A small survey boat carries its instrument in an open well through the hull. This part is the well's wall, between the bottom and the deck. Heights are from the boat's lowest point.

- The instrument is 168 mm across and is lowered in by hand.
- Below, the part stands on a shoulder at 44 mm, in a bonded socket 183.3 mm across and 12 mm deep.
- Above, it is bonded under the deck recess, whose underside is at 159.7 mm. A 5 mm flange with a 183.3 mm hole is bonded round its top.
- It carries 8 kg of payload at 3 g, about 240 N, straight down.
- Fresh water stands inside it; the hull outside it must stay dry.
- 150 a year.

The part is a plain tube under light load that must bond watertight at both ends. PVC pipe, sawn square, does this, but 183 x 3 mm isn't a standard size and must be ordered specially.

The outside is 183 mm, which leaves a 0.15 mm glue line all round in socket and flange. Pipe of this size is commonly made up to 0.6 mm over its nominal diameter, and would then not enter them. So the order must give the mean outside diameter as 183 mm +0/-0.6; at the low end the glue line is 0.45 mm, which a gap-filling adhesive bridges. With a 3 mm wall the bore is 177 mm, so the instrument has 4.5 mm of room on every side. The load hardly counts: 240 N over π x 180 x 3 mm² is 0.14 MPa.

The length is 115.55 mm. That reaches from the shoulder to 0.15 mm below the recess, again for glue. Both ends stay plain, because the socket and the flange locate them.

The model, in OpenSCAD:

```openscad
// Well tube.

$fn = 360;

DECK_WALL = 2.3;
WELL_BORE = 177;
WELL_WALL = 3;
RECESS_FLOOR = 162;
COLLAR_SEAT = 44;
BOND = 0.15;  // least glue line of the bonded pieces; the adhesive fills gaps and is run into a fillet
WELL_R = WELL_BORE / 2 + WELL_WALL;
WELL_TOP = RECESS_FLOOR - DECK_WALL - BOND;
eps = 0.01;

translate([0, 0, COLLAR_SEAT])
    difference() {
        cylinder(r = WELL_R, h = WELL_TOP - COLLAR_SEAT);
        translate([0, 0, -eps])
            cylinder(d = WELL_BORE, h = WELL_TOP - COLLAR_SEAT + 2 * eps);
    }
```
